One side of a mixer's sliding clamp plate is guided and locked on this post. Heights are from the top of the 6 mm chassis plate it stands on, which has a reamed 15 mm hole for it; an M10 bolt comes up through that hole and ends 13 mm up. The plate's collar runs on the post in two lined bushes of 22 mm bore, and an M6 stud presses on the post at up to 300 mm. When the plate is parked, its lowest screw heads swing across above the post at 318.6 mm, and play lets them droop by about 1 mm. The housing's roof, from 47 to 50 mm up, has a 26 mm hole for the post. The bolt is tightened before the housing goes on. Ethanol is used for wiping.

The top must lie above the stud's highest place, 303 mm with its radius, and below the swinging screw heads. At 312 mm the post covers the stud and leaves over 5 mm under the drooping plate.

Stainless 304 bar suits a bare, wiped sliding surface. It is turned, cross-drilled, then ground to 21.85 mm, 0.15 mm under the bushes' bore, and polished. Both ends are chamfered, the upper one so that the bushes aren't cut when the plate goes on.

A spigot 5 mm long, 0.03 mm under 15 mm, centres the post in the chassis, and the shoulder stands it upright. The M10 thread is 21 mm deep from the spigot's end, 3 mm more than the bolt uses.

A round post turns with its bolt, so a 6 mm cross hole 35 mm up takes a bar to hold it. The housing's roof hides the hole afterwards.

The model, in CadQuery:

```python
"""Short post. z = 0 is the shoulder on the chassis; a bar through the cross hole holds the post while its bolt is tightened."""

import cadquery as cq

PITCH = {3: 0.5, 4: 0.7, 5: 0.8, 6: 1, 10: 1.5}  # ISO coarse threads
EDGE = 0.5  # chamfer on turned pieces
FOOT_H = 10
BASE_T = 6
DECK = FOOT_H + BASE_T
CHASSIS_T = 6
STAND_H = 35
POST_BORE = 22
SHORT_TOP = 369
POST_PLAY, POST_TAP, SPIGOT_D, SPIGOT_L, SPIGOT_PLAY, TOMMY_D, TOMMY_UP = 0.15, 21, 15, 5, 0.03, 6, 35
POST_D = POST_BORE - POST_PLAY
CHASSIS_Z = DECK + STAND_H
CHASSIS_TOP = CHASSIS_Z + CHASSIS_T


def drill_depth(size, depth):
    return depth + 2 * PITCH[size]


def blind_thread(size, depth):
    """The room of a blind tapped hole, from z = 0 down."""
    core, floor = (size - PITCH[size]) / 2, drill_depth(size, depth)
    return (
        cq.Workplane("XZ")
        .polyline([(0, 0), (0, -floor - 0.6 * core), (core, -floor), (core, -depth), (size / 2, -depth), (size / 2, 0)])
        .close()
        .revolve(360, (0, 0, 0), (0, 1, 0))
    )


top = SHORT_TOP

post = (
    cq.Workplane("XY")
    .circle(POST_D / 2)
    .extrude(top - CHASSIS_TOP)
    .union(cq.Workplane("XY").circle((SPIGOT_D - SPIGOT_PLAY) / 2).extrude(-SPIGOT_L))
    .faces("<Z or >Z")
    .edges()
    .chamfer(EDGE)
)
tapped_hole = blind_thread(10, POST_TAP).rotate((0, 0, 0), (1, 0, 0), 180).translate((0, 0, -SPIGOT_L))
cross_hole = cq.Workplane("YZ", origin=(0, 0, TOMMY_UP)).circle(TOMMY_D / 2).extrude(POST_D, both=True)

result = post.cut(tapped_hole).cut(cross_hole)
```
